- Plain bearing between a fixed axle stub and a track wheel on a pool robot.
- Measure z outward from the chassis wall.
- Stub: ABS, 24.0 mm across at z 0, tapering to 23.1 mm at its end, z 37; root radius 0.75 mm.
- Two lugs on the wall, 3.6 mm wide and 2 mm high, from 15.3 to 18.5 mm off the axis, opposite each other.
- Wheel: acetal, bore 29.5 mm at z 3.4 tapering to 28.8 mm at z 36.7. Its hub face, 35 mm across, lies at z 2.8 and must not rub the wall.
- Retainer: acetal disc, 36 mm across, screwed to the stub's end. Its face at z 37 keeps wheel and bush on the stub, and so the bush on its lugs.
- Load: 32 N of track pull and 58 N of weight at right angles, about 66 N. On a driven wheel, gear force and driving pull add up to 116 N at stall. 27 rpm.
- Runs in pool water with some sand, no grease.
- 400,000 a year.

Stub and wheel both taper because they are moulded, so the bush tapers with them and clearance stays even along its length: about 0.1 mm a side on the stub and 0.2 mm in the wheel. That leaves a wall of roughly 2.5 mm.

The load is light. Over 29 × 33 mm, even 66 + 116 = 182 N is a mean of 0.19 MPa, and the surface moves at 0.04 m/s. Moulded HDPE suits that: it runs wet against acetal and costs little.

What matters is where it wears. Two notches 4 mm wide in the flange sit over the wall's lugs and stop the bush from turning, so all the sliding happens on its outside and the chassis stub is spared. The flange, 36 mm across and 2.5 mm thick, keeps the hub off the wall with 0.3 mm of play. The mouth of the bore is relieved by 0.75 mm to clear the stub's root radius.

CAD program (CadQuery, mm):

```python
"""Wheel bush. The notches in its flange sit on lugs of the chassis."""

import math
import cadquery as cq

DRAFT = math.tan(math.radians(0.7))
ROOT_R = 0.75
STUB_D = 24
STUB_END = 198
BUSH_D = 29
SIDE_OUT = 161


def turned(points):
    """Revolves a half section of (radius, z)."""
    return cq.Workplane("XZ").polyline(points).close().revolve(360, (0, 0, 0), (0, 1, 0))


length = STUB_END - SIDE_OUT
part = turned([(STUB_D / 2 + 0.1 + ROOT_R, 0), (18, 0), (18, 2.5), (BUSH_D / 2 + 0.05, 2.5), (BUSH_D / 2 - 0.3, length - 0.5), (BUSH_D / 2 - 0.8, length),
               (STUB_D / 2 + 0.1 - length * DRAFT, length), (STUB_D / 2 + 0.1, ROOT_R)])
part = part.cut(cq.Workplane("XY").pushPoints([(0, 17.5), (0, -17.5)]).box(4, 5, 5))

result = part
```
